- Job: stops the closed rear door of a floor-standing machine at the right depth, and gives the vertical cable runs beside it something to be tied to.
- Datum: x runs from the inner face of the steel rear post toward the middle of the machine; y runs forward from the door's outer face.
- Post: flat from y 4.5 to 38.5 mm.
- Door: its edge is returned forward as a 1.9 mm flange, which ends at y 13.0 and lies between x 2.5 and 4.4.
- Cables: up to 6 mm thick, centred between x 72 and 111 and between y 21 and 42.
- Load: a 200 N push on the door, at worst all on one stop.
- Indoors; 480 a year, four to a machine.

The door lands within 4.4 mm of the post, while the cables lie up to 111 mm away. One flat bar does both jobs: 113 x 30 mm of 4.76 mm S235 plate, laser cut and welded to the post by its short end.

The door's push has almost no lever: 200 N x 4.4 mm = 0.88 N m. The section modulus is 30 x 4.76² / 6 = 113 mm³, so the stress is 8 MPa. The length is there for the cables alone.

Three upright slots, 12 x 5 mm, take cable ties. They stand 62, 84 and 104 mm from the post, so the band of cables can be tied in groups. The two free corners are cut off by 6 mm, because hands and cables pass there. Flat laser work needs no tool, and the bar has no bend.

The part in CadQuery (millimetres):

```python
"""Door stop. x is the brief's; y is height, from the bar's middle; z runs toward the door, from the brief's y 18.0 to y 13.2, which is 0.2 short of the door's flange."""

import cadquery as cq

PLATE_3_16 = 4.76
DOOR_STOP = (113, 30)

length, high = DOOR_STOP
stop = (
    cq.Workplane("XY")
    .box(length, high, PLATE_3_16, centered=(False, True, False))
    .edges("|Z and >X")
    .chamfer(6)
    .faces(">Z")
    .workplane(origin=(0, 0, 0))
    .pushPoints([(x, 0) for x in (62, 84, 104)])
    .slot2D(12, 5, angle=90)  # the looms are tied here
    .cutThruAll()
)

result = stop
```
